This is the cushion between a wearer's right side and a hip exoskeleton, sewn to a backing that peels off for washing. Heights are from the hip axis. The hard parts behind it are a back pack reaching 79 mm from the body's middle, from 11 to 209 high; a frame strip round the waist, from 60 to 96; a belt anchor at 83, 43 mm behind the axis; and a drive lid centred on the axis. The backing's inner face is flat 119 mm behind the axis, out to 103 mm from the middle. It turns forward at 66 mm radius, runs straight for 35 mm, then curves in at 107 mm radius. The left half mirrors it, and each may be set from 8 mm toward the middle to 32 mm outward. A separate lumbar cushion, 140 mm wide, 204 high and 5 thick, lies over the parting on the wearer's side; two hook-and-loop tapes of 58 by 25 mm, sewn to this piece's inner face, hold it on this half. Up to 145 N presses at the back, with sweat; 600 a year.

Sweat and pressure on clothing call for a soft sheet that breathes: 5 mm foam with mesh on both faces. If 145 N spreads over the rear panel, about 80 by 200 mm, it is 9 kPa.

The outline follows the hard parts. It starts 8 mm from the middle, so that the two halves just meet at the narrowest setting. At the widest they stand 80 mm apart, and the lumbar cushion covers the pack between them. At its parting edge this piece reaches from 7 to 215 mm, a little past the pack at both ends. Round the side it narrows to a band from 45 to 111, which covers the frame strip with 15 mm to spare above and below. A lobe drops to about 17 mm below the hip axis, to cushion the middle of the drive lid. There is no opening over the belt anchor, so its metal stays off the body.

The front corners are rounded at 15 mm. The piece is die-cut flat and set over a warm waist form, so that it doesn't buckle inside the rear corner.

The model, in build123d:

```python
"""Waist lining right. The pad is the backing that it is sewn to.

The origin is 8 mm right of the body's middle, 111 above the hip axis and 116.5 behind it, halfway through the foam.
x is the wearer's right, y up, z rearward.
"""

import math
from functools import cache
from build123d import *

POD_X = 175  # middle to the drive lid's face toward the body
BAND_Z = 6
BAND_R = 78
BEND_X = POD_X + BAND_Z - BAND_R
WIDTH_STEP = 8
PAD_T = 3
LINING_T = 5
PAD_R = 69
PAD_SIDE = 35
PAD_FRONT_R = 110
PAD_WRAP = 58
PAD_GAP = WIDTH_STEP  # the pad is parted behind the pack, and each half is set with its frame arm
PAD_TOP, PAD_BOTTOM = 111, 45  # above the hip axis
LUMBAR_TOP = [(PAD_GAP, 215), (44, 213), (65, 203), (77, 180), (82, 138), (86, 118), (102, PAD_TOP)]  # length from the middle along the pad, height; waist_outline shortens the lengths to suit the lining
LUMBAR_BOTTOM = [(PAD_GAP, 7), (30, 8), (52, 12), (70, 22), (82, 37), (98, PAD_BOTTOM)]
HIP_LOBE = [(172, PAD_BOTTOM), (186, 38), (198, 22), (220, -5), (252, -17), (281, -9), (297, 8), (306, 28), (316, 40.5), (332, PAD_BOTTOM)]


def skew_of(step):
    return step[3] if step[0] == "roll" and len(step) > 3 else 0


def length_of(step):
    return step[1] if step[0] == "run" else math.radians(abs(step[1])) * step[2] / math.cos(math.radians(skew_of(step)))


def stride(step, share=1.0):
    if step[0] == "run":
        return Pos(step[1] * share)
    r, skew = math.copysign(step[2], step[1]), skew_of(step)
    if step[0] == "sway":
        return Pos(0, r) * Rot(0, 0, step[1] * share) * Pos(0, -r)
    return Rot(0, 0, -skew) * Pos(0, length_of(step) * share * math.sin(math.radians(skew)), r) * Rot(0, -step[1] * share, 0) * Pos(0, 0, -r) * Rot(0, 0, skew)


def along(steps, s=None):
    """Where the band is after a length s, or at its end."""
    here, s = Location(), sum(map(length_of, steps)) if s is None else s
    for k, step in enumerate(steps):
        if s <= length_of(step) or k == len(steps) - 1:
            return here * stride(step, s / length_of(step))
        here, s = here * stride(step), s - length_of(step)


def band(steps, width, thickness):
    def cut(at, w, skew=0):
        return at * Rot(0, 0, -skew) * Face.make_rect(w / math.cos(math.radians(skew)), thickness, Plane.YZ)

    here, skews = Location(), [0, *map(skew_of, steps), 0]
    with BuildPart() as strap:
        for k, step in enumerate(steps):
            if step[0] == "run":
                wide = step[2] if len(step) > 2 else width
                ends = [cut(here, width, skews[k]), cut(here * stride(step), wide, skews[k + 2])]
                loft(ends, ruled=True)
                width = wide
            elif skew_of(step):
                loft([cut(here * stride(step, n / 8), width, skew_of(step)) for n in range(9)])
            else:
                way = math.copysign(1, step[1])
                hinge = Axis((0, 0, way * step[2]), (0, -way, 0)) if step[0] == "roll" else Axis((0, way * step[2], 0), (0, 0, way))
                revolve(cut(here, width), hinge.located(here), abs(step[1]))
            here *= stride(step)
    return strap.part


def wrapped(outline, steps, thickness):
    """A flat outline (x along the band, y across) laid on the band."""
    box = outline.bounding_box()
    longer = [("run", 5), *steps, ("run", 5)]
    slab = Pos(-5, box.center().Y) * band(longer, box.size.Y + 20, thickness)
    walls = []
    for edge in outline.edges():
        count = max(int(edge.length / 3), 6)
        frames = [Pos(-5) * along(longer, p.X + 5) * Pos(0, p.Y) for p in edge.positions([k / count for k in range(count + 1)])]
        rails = [Edge.make_spline([(f * Pos(0, 0, z)).position for f in frames], parameters=list(range(count + 1))) for z in (-thickness, thickness)]
        walls.append(Face.make_surface_from_curves(*rails))
    return min(slab.solid().split(Shell(walls), keep=Keep.ALL), key=lambda s: s.bounding_box().diagonal)


def waist_path(depth):
    """The right half, from its parting round the waist, so far inside the pad's outer face."""
    return [("run", BEND_X - PAD_GAP), ("roll", -90, PAD_R - depth), ("run", PAD_SIDE), ("roll", -PAD_WRAP, PAD_FRONT_R - depth)]


PAD_MID, LINING_MID = PAD_T / 2, PAD_T + LINING_T / 2


@cache
def waist_outline(depth):
    long, outer = (sum(map(length_of, waist_path(inside))) for inside in (depth, PAD_MID))
    top, bottom, lobe = ([((x - PAD_GAP) * long / outer, y) for x, y in curve] for curve in (LUMBAR_TOP, LUMBAR_BOTTOM, HIP_LOBE))
    with BuildSketch() as outline:
        with BuildLine():
            for curve in (top, bottom, lobe):
                Spline(*curve, tangents=[(1, 0), (1, 0)], tangent_scalars=[1, 1])
            Line(top[0], bottom[0])
            Line(bottom[-1], lobe[0])
            FilletPolyline(top[-1], (long, PAD_TOP), (long, PAD_BOTTOM), lobe[-1], radius=15)
        make_face()
    return Pos(0, -PAD_TOP) * outline.sketch


@cache
def make_waist_lining_right():
    with BuildPart() as lining:
        add(wrapped(waist_outline(LINING_MID), waist_path(LINING_MID), LINING_T))
    return lining.part


result = make_waist_lining_right()
```
